Eight suction cups stand beside the rails of a gripper frame, and each needs a bracket: 2,400 a year.

The rail is slotted profile, 40 mm wide, with an M6 slot nut. Take the screw's centre on the rail's side as datum. The cup's stem has an M8 thread and points forward, square to the slot, with its axis 35 mm out from the rail. It is clamped by a nut on each side of a wall. The front of that wall must be 18 mm ahead of the datum, and the cup's lips are 66 mm ahead.

If half the cups hold a 10 kg panel while the arm brakes at 1 g, each lip sees 50 N in any direction. The cups must stay level with one another. Brackets must slide along the slot for other panels. Weight counts, since the wrist carries it all.

The shape is an angle: a foot on the rail and a leg for the stem. In 4 mm 5052-H32 it is light and bends without cracking at a 6 mm inside radius. It is cut flat by laser, and foot and gussets are folded from the leg.

The leg is 42 mm wide and 47 high, with an 8.4 mm hole at 35. A plain leg would tilt: 50 N at the lips, 48 mm ahead, would turn the 25 mm between the foot's bend and the stem by 2,400 × 25 / (70,000 × 42 × 4³ / 12) = 0.004 rad, and move the cup 0.2 mm on top of what the foot allows. Folded gussets along both edges stiffen it.

The foot lies between the gussets and is 20 mm wide, which makes it the weakest place. The lips are 70 mm from the edge of its screw's head, so the worst direction gives 50 × 70 / (20 × 4² / 6) = 66 MPa, about a third of yield. One 6.6 mm hole takes the M6 screw, so the bracket slides when it is loosened. That screw is tightened before the stem goes in above it.

The foot also sets the sheet's thickness, since the gussets stiffen only the leg. Between the screw's head and the gussets lie 17 mm of foot, bend included, and 50 N at the lips puts about 2,700 N mm on them. In 3 mm sheet, with a closer bend and 16 mm there, they would turn 2,700 × 16 / (70,000 × 20 × 3³ / 12) = 0.014 rad, and the cup would move 0.7 mm and not stay level. In 4 mm they turn 2,700 × 17 / (70,000 × 20 × 4³ / 12) = 0.006 rad, and the cup moves 0.3 mm. The thicker sheet's bends are wider, so the leg is 42 mm wide to keep the foot at 20, and the gussets start 11 mm above the rail.

The part in build123d (millimetres):

```python
"""Cup bracket. An angle with two gussets: its foot lies on the rail, its leg carries the stem."""

import math
from build123d import *

DRAFT = 1.5
BRACKET_SHEET, BRACKET_BEND, BRACKET_WIDE, BRACKET_REACH, BRACKET_FOOT, BRACKET_FACE, STEM_OUT = 4, 6, 42, 47, 30, 18, 35
X = Vector(1, 0, 0)
Z = Vector(0, 0, 1)


def outline(points, radius=0):
    """A face through corners (x, y) or (x, y, radius)."""
    if sum(a[0] * b[1] - b[0] * a[1] for a, b in zip(points, [*points[1:], points[0]])) < 0:
        points = points[::-1]
    ends, middles, edges = [], [], []
    for k, p in enumerate(points):
        here, r = Vector(*p[:2]), p[2] if len(p) > 2 else radius
        back, on = ((Vector(*points[(k + i) % len(points)][:2]) - here).normalized() for i in (-1, 1))
        half = math.radians(back.get_angle(on)) / 2
        run = r / math.tan(half)
        ends.append((here + back * run, here + on * run))
        middles.append(here + (back + on).normalized() * (r / math.sin(half) - r))
    for (start, end), middle, (following, _) in zip(ends, middles, ends[1:] + ends[:1]):
        if (end - start).length > 1e-6:
            edges.append(Edge.make_three_point_arc(start, middle, end))
        if (following - end).length > 1e-6:
            edges.append(Edge.make_line(end, following))
    return Face(Wire(edges))


def slab(face, plane, depth, edge=0, draft=DRAFT):
    """The face drawn from the plane over depth (either way), with draft and a rounded far edge."""
    solid = Solid.extrude_taper(face, Z * abs(depth), draft) if draft else Solid.extrude(face, Z * abs(depth))
    if edge:
        solid = solid.fillet(edge, solid.faces().sort_by(Axis.Z)[-1].edges())
    return plane * (solid if depth > 0 else solid.mirror(Plane.XY))


def prism(face, plane, low, high):
    return slab(face, plane.offset(low), high - low, draft=0)


def rod(d, at, way, length):
    return Solid.make_cylinder(d / 2, length, Plane(at, z_dir=way))


METRIC = {3: (0.5, 3.4, 5.5, 2.5), 4: (0.7, 4.5, 7, 3), 5: (0.8, 5.5, 8.5, 4), 6: (1, 6.6, 10, 5), 8: (1.25, 9, 13, 6),
          10: (1.5, 11, 16, 8), 12: (1.75, 13.5, 18, 10), 16: (2, 18, 24, 14)}
GUSSET = [(11, 0), (BRACKET_REACH - 3, 0), (BRACKET_REACH - 3, 6), (15, 18), (11, 18)]  # height above the rail, distance back from the end of the gusset's bend

t, r, half, face = BRACKET_SHEET, BRACKET_BEND, BRACKET_WIDE / 2, BRACKET_FACE
flat, back = half - r - t, face - BRACKET_FOOT
with BuildPart() as bracket:
    add(prism(outline([(back, 0), (face, 0, r + t), (face, BRACKET_REACH), (face - t, BRACKET_REACH), (face - t, t, r), (back, t)]), Plane.XZ, -flat + 1, flat - 1))
    channel = outline([(face - 30, half), (face, half, r + t), (face, -half, r + t), (face - 30, -half), (face - 30, t - half), (face - t, t - half, r), (face - t, half - t, r), (face - 30, half - t)])
    side = outline([(face + 1, GUSSET[0][0]), (face + 1, GUSSET[1][0]), *((face - r - t - b, a) for a, b in GUSSET[2:])])
    add(prism(channel, Plane.XY, 0, BRACKET_REACH) & prism(side, Plane.XZ, -half - 1, half + 1))
    Cylinder(METRIC[6][1] / 2, 3 * t, mode=Mode.SUBTRACT)
    add(rod(8.4, (face - t, 0, STEM_OUT), X, t), mode=Mode.SUBTRACT)

result = bracket.part
```
